- End wall of a belt grinder's housing, at the station where work is ground on the belt's curve.
- Datum: belt's middle, housing's underside, wall's outer face; x runs toward the door.
- Housing: 160 mm wide. Its profile rises to 211, then slopes forward at 45 degrees over 64.5 mm.
- A rest table, 116 wide and 8 thick, passes through with its top at 164. Work needs 80 mm of height above it.
- Hatch: 144 wide, hinged on the slope 60 mm above the bend.
- Hatch switch: x -100 to -74, z 169 to 205; M4 at x -93, z 176 and 198.
- Emergency stop: M4 at (-37, 22) and (17, 62). Cable clips: M4 at x -60, z 30 and 110.
- Door hinges on the edge at x 80, z 56 and 177. The 3 kg door reaches 950 mm and loads each with 115 N.
- Sparks and grit. 400 a year.

One 5 mm S235 sheet with a single 45 degree bend follows the housing's profile, so there is no seam at the corner where the hatch closes. It is laser cut, bent and welded in. The thickness gives the M4 screws 7 turns of thread without nuts inside, and the door's hinges an edge to be welded to.

The window is 124 mm wide, 4 mm more than the table on each side. Its sill at 154 mm lies 2 mm under the table. It runs through the bend and 52 mm up the slope, which puts its top 84 mm above the table at the outer face and 80.2 mm at the inner one, just enough for the work, and still leaves 8 mm to the hinge line. The hatch overlaps it by 10 mm on each side.

Beside the hatch only 8 mm of wall is left, too little for a 26 mm switch. An ear therefore stands out 20 mm past the edge, cut in one piece with the wall, and carries the switch in line with the hatch.

CAD program (build123d, mm):

```python
"""Rear wall."""

from math import acos, sin, tan
from build123d import *

RIGHT = (1, 0, 0)
AFT = (0, 1, 0)
CUT = Mode.SUBTRACT
BASE_TOP = 54
COLUMN_H = 790
HEAD_Z = BASE_TOP + COLUMN_H
HALF, WALL = 80, 5
REAR_Y = 488
REAR_H = 211
CHAMFER_L = 64.5
REAR_WINDOW_W, REAR_WINDOW_Z, REAR_WINDOW_RISE = 124, 154, 52  # it runs on up the slope, to 80 above the rest
HATCH_W = 144
STOP_ALL = (40, -286, -37)
REAR_STOP_ALL = (-10, REAR_Y, 42)  # under the rear rest, facing whoever works there
STOP_BOX_HOLES = [(x, y) for x in (-20, 20) for y in (-27, 27)]
STOP_BOX_SCREWS = STOP_BOX_HOLES[::3]
SENSOR_Z = 187
SENSOR_GAP = 2
SENSOR_W = 26
SENSOR_L = 36
SENSOR_HOLES = [(19, -11), (19, 11)]
WALL_CLIPS = [(-72, 110), (-72, 30)]
CLIP_REACH = 12


def about(width):
    return -width / 2, width / 2


def side(x=0):
    """The plane at x that is drawn in (y, z) and extrudes to the right."""
    return Plane.YZ.offset(x)


def front(y=0):
    """The plane at y that is drawn in (x, z) and extrudes forward."""
    return Plane.XZ.offset(-y)


def aim(at, way, spin=0):
    """The place at a point whose z points along one of the six ways."""
    return Plane(at, x_dir=AFT if way[0] else RIGHT, z_dir=way).location * Rot(0, 0, spin)


def outline(*corners):
    """A face through corners (u, v) or (u, v, radius)."""
    points, ends, edges = [Vector(c[0], c[1]) for c in corners], [], []
    for k, corner in enumerate(corners):
        here, radius = points[k], corner[2] if len(corner) > 2 else 0
        back, on = (points[k - 1] - here).normalized(), (points[(k + 1) % len(points)] - here).normalized()
        half = acos(max(-1, back.dot(on))) / 2
        ends.append((here + back * radius / tan(half), here + on * radius / tan(half)))
        if radius:
            edges.append(Edge.make_three_point_arc(ends[k][0], here + (back + on).normalized() * radius * (1 / sin(half) - 1), ends[k][1]))
    edges += [Edge.make_line(a[1], b[0]) for a, b in zip(ends, ends[1:] + ends[:1]) if (a[1] - b[0]).length > 1e-6]
    face = Face(Wire.combine(edges)[0])
    return face if face.normal_at().Z > 0 else -face


def folded(t, *corners, r=None):
    """The section of a sheet that lies to the right of a line through corners; its bends have the inner radii r, or else t, or t + 2 in plate."""
    r = r or [t if t < 6 else t + 2] * (len(corners) - 2)
    points, near, far = [Vector(*c) for c in corners], [], []
    ways = [(b - a).normalized() for a, b in zip(points, points[1:])]
    for here, inner, a, b in zip(points, [0, *r, 0], ways[:1] + ways, ways + ways[-1:]):
        across = here + Vector(a.Y + b.Y, -a.X - b.X) * t / (1 + a.dot(b))
        turn = a.cross(b).Z
        radii = (0, 0) if abs(turn) < 1e-9 else (inner, inner + t) if turn > 0 else (inner + t, inner)
        near.append((here.X, here.Y, radii[0]))
        far.append((across.X, across.Y, radii[1]))
    return outline(*near, *far[::-1])


def prism(face, plane, length, mode=Mode.ADD):
    extrude(plane * face, amount=length, dir=plane.z_dir, mode=mode)


def rectangle(u, v, radius=0):
    return outline((u[0], v[0], radius), (u[1], v[0], radius), (u[1], v[1], radius), (u[0], v[1], radius))


def rounds(d, plane, length, places=((0, 0),), mode=Mode.ADD):
    for place in places:
        prism(Pos(*place) * Face(Wire.make_circle(d / 2)), plane, length, mode)


def holes(d, plane, depth, places=((0, 0),)):
    rounds(d, plane, depth, places, CUT)


HEAD = Pos(0, 0, HEAD_Z)
SLOPE = Pos(0, 0, REAR_H) * Rot(0, 0, 180) * Rot(45, 0, 0)  # on the rear wall, with y up its slope
SENSOR = HEAD * aim((-HATCH_W / 2 - SENSOR_GAP, REAR_Y, SENSOR_Z), AFT, 180)
STOP_BOXES = [HEAD * aim(STOP_ALL, RIGHT, -90), HEAD * aim(REAR_STOP_ALL, AFT, -90)]

local, tip = (HEAD * Pos(0, REAR_Y, 0)).inverse(), -HATCH_W / 2 - SENSOR_GAP - SENSOR_W
low, high = (SENSOR_Z + z for z in about(SENSOR_L))
with BuildPart() as wall:
    prism(folded(WALL, (-CHAMFER_L, REAR_H + CHAMFER_L), (0, REAR_H), (0, 0)), side(-HALF), 2 * HALF)
    prism(rectangle(about(REAR_WINDOW_W), (REAR_WINDOW_Z, REAR_H + 2 * WALL), 5), front(), 2 * WALL, CUT)
    prism(rectangle(about(REAR_WINDOW_W), (-2 * WALL, REAR_WINDOW_RISE), 5), Plane(SLOPE), -2 * WALL, CUT)
    prism(outline((-HALF, low), (-HALF, high), (tip, high, 2), (tip, low, 2)), front(), WALL)  # ear for the hatch's switch
    holes(4, Plane(local * SENSOR), -WALL, SENSOR_HOLES)
    holes(4, Plane(local * STOP_BOXES[1]), -WALL, STOP_BOX_SCREWS)
    holes(4, front(), WALL, [(x + CLIP_REACH, z) for x, z in WALL_CLIPS])

result = wall.part
```
